A parts washer's tank, with its underside 545 mm above the floor, stands on four of these corner legs, 80,000 a year, which must come off with hand tools. Measured from the leg's outer vertical corner and the floor, a bracket under the tank offers two 6.6 mm holes to each of the leg's two faces, 20 and 62 mm from the corner and 527 mm up, and a lower shelf offers one to each face, 41 mm from the corner and 194.5 mm up; both lie inside the leg and take M6 screws with 12 mm heads. One leg may carry 550 N on an uneven workshop floor, and meets knocks from feet and splashes of degreaser.

Four legs of 550 N each don't need a tube. An angle with 78 mm flanges in 1.2 mm steel DC01 keeps 133 mm² of section beside the top slots: about 4 MPa. It is open inside, where the nuts must be reached, and a press makes it quickly at 80,000 a year.

Thin wide flanges dent easily, so each gets two ribs, 2 mm high and about 445 mm long. They stand outward, 20 and 62 mm from the corner. The shelf's screw head fits between them, and they end well below the top screws.

The top holes are slots, 11 x 6.6 mm and level, which take up sideways error in the brackets. The shelf's holes are round and fix the leg's place. The leg is 544.5 mm tall, 0.5 mm short of the tank. At the floor each flange turns in as a 12 mm wide foot, so that the leg doesn't stand on a cut edge.

The model, in FreeCAD:

```python
"""Leg."""

import math

import FreeCAD as App
import Part
from FreeCAD import Vector

LEG_H = 545
LEG_W = 78
LEG_T = 1.2
LEG_PLAY = 0.5
LEG_LINES, LEG_MID = (20, 62), 41  # ribs and top screws, and the shelf screw, from the leg's corner
RIB_L, RIB_W, RIB_H, RIB_Z = 440, 5, 2, 242
FOOT_FROM, FOOT_TO, FOOT_W, FOOT_CORNER = 15, 72, 12, 6
M6_HOLE, M6_SLOT, TOP_SCREW_DROP, SHELF_SCREW_DROP = 6.6, 11, 18, 10.5
SHELF_Z = 205
X, Y, Z = Vector(1, 0, 0), Vector(0, 1, 0), Vector(0, 0, 1)
FLANGES = [
    lambda s, z: App.Placement(Vector(s, 0, z), App.Rotation(X, 90) * App.Rotation(Z, 90)),
    lambda s, z: App.Placement(Vector(0, s, z), App.Rotation(Y, -90)),
]  # a leg's outer faces: x up, z outward


def placed(shape, place):
    return shape.transformed(place.toMatrix())


def corner_block(start, radius):
    """A block from its corner at start, with the three edges that meet there rounded."""
    block = Part.makeBox(LEG_W, LEG_W, LEG_H - LEG_PLAY, start)
    edges = [e for e in block.Edges if any(v.Point.distanceToPoint(start) < 1e-6 for v in e.Vertexes)]
    return block.makeFillet(radius, edges)


def emboss(sheet, places, t, length, width, height, slope, blend):
    """Raises a round-ended form with a flat top of length x width out of the sheet's face at each place."""
    run = height * math.tan(math.radians(slope))
    r = width / 2
    end = length / 2 - r
    section = Part.makePolygon([
        Vector(-end, -r - run, 0),
        Vector(-end, r + run, 0),
        Vector(-end, r, height),
        Vector(-end, -r, height),
        Vector(-end, -r - run, 0),
    ])
    bar = Part.Face(section).extrude(Vector(2 * end, 0, 0))
    tip = Part.makeCone(r + run, r, height, Vector(0, end, 0), Z, 180)
    tips = [tip.rotated(Vector(), Z, angle) for angle in (-90, 90)]
    plate_l, plate_w = length + 2 * run + blend, width + 2 * run + blend
    plate = Part.makeBox(plate_l, plate_w, t / 2, Vector(-plate_l / 2, -plate_w / 2, -t / 2))
    form = bar.fuse(tips + [plate]).removeSplitter()

    flat = [f for f in form.Faces if f.BoundBox.ZLength < 1e-3]
    root, top = sorted(flat, key=lambda f: f.CenterOfMass.z)[1:]
    inner = [w for w in root.Wires if not w.isSame(root.OuterWire)][0]
    form = form.makeFillet(blend, inner.Edges + top.Edges)

    sheet = sheet.fuse([placed(form, place) for place in places]).removeSplitter()
    lowered = form.translated(Vector(0, 0, -t))
    return sheet.cut([placed(lowered, place) for place in places]).removeSplitter()


def leg_pressing():
    leg = corner_block(Vector(0, 0, 0), 2 * LEG_T)
    leg = leg.cut(corner_block(Vector(LEG_T, LEG_T, LEG_T), LEG_T))
    ribs = [flange(x, RIB_Z) for flange in FLANGES for x in LEG_LINES]
    return emboss(leg, ribs, LEG_T, RIB_L, RIB_W, RIB_H, 50, 3)


leg = leg_pressing()

# an inturned foot is left on each flange
root = 2 * LEG_T
foot = Part.makeBox(FOOT_TO - FOOT_FROM, FOOT_W, LEG_T, Vector(FOOT_FROM, 0, 0))
foot = foot.makeFillet(FOOT_CORNER, [
    e for e in foot.Edges
    if abs(e.CenterOfMass.z - LEG_T / 2) < 1e-6 and abs(e.CenterOfMass.y - FOOT_W) < 1e-6
])
opening = Part.makeBox(LEG_W - root, LEG_W - root, LEG_T, Vector(root, root, 0))
opening = opening.cut([foot, foot.mirror(Vector(), Vector(1, -1, 0))])
leg = leg.cut(opening)

# screw holes, with the slots lying across the leg
r = M6_HOLE / 2
s = M6_SLOT / 2 - r
slot = Part.Wire([
    Part.LineSegment(Vector(r, -s, -LEG_T), Vector(r, s, -LEG_T)).toShape(),
    Part.Arc(Vector(r, s, -LEG_T), Vector(0, s + r, -LEG_T), Vector(-r, s, -LEG_T)).toShape(),
    Part.LineSegment(Vector(-r, s, -LEG_T), Vector(-r, -s, -LEG_T)).toShape(),
    Part.Arc(Vector(-r, -s, -LEG_T), Vector(0, -s - r, -LEG_T), Vector(r, -s, -LEG_T)).toShape(),
])
slot = Part.Face(slot).extrude(Vector(0, 0, 2 * LEG_T))
hole = Part.makeCylinder(r, 2 * LEG_T, Vector(0, 0, -LEG_T))
screws = []
for flange in FLANGES:
    screws += [placed(slot, flange(x, LEG_H - TOP_SCREW_DROP)) for x in LEG_LINES]
    screws.append(placed(hole, flange(LEG_MID, SHELF_Z - SHELF_SCREW_DROP)))
leg = leg.cut(screws).removeSplitter()

result = leg
Part.show(result)
```
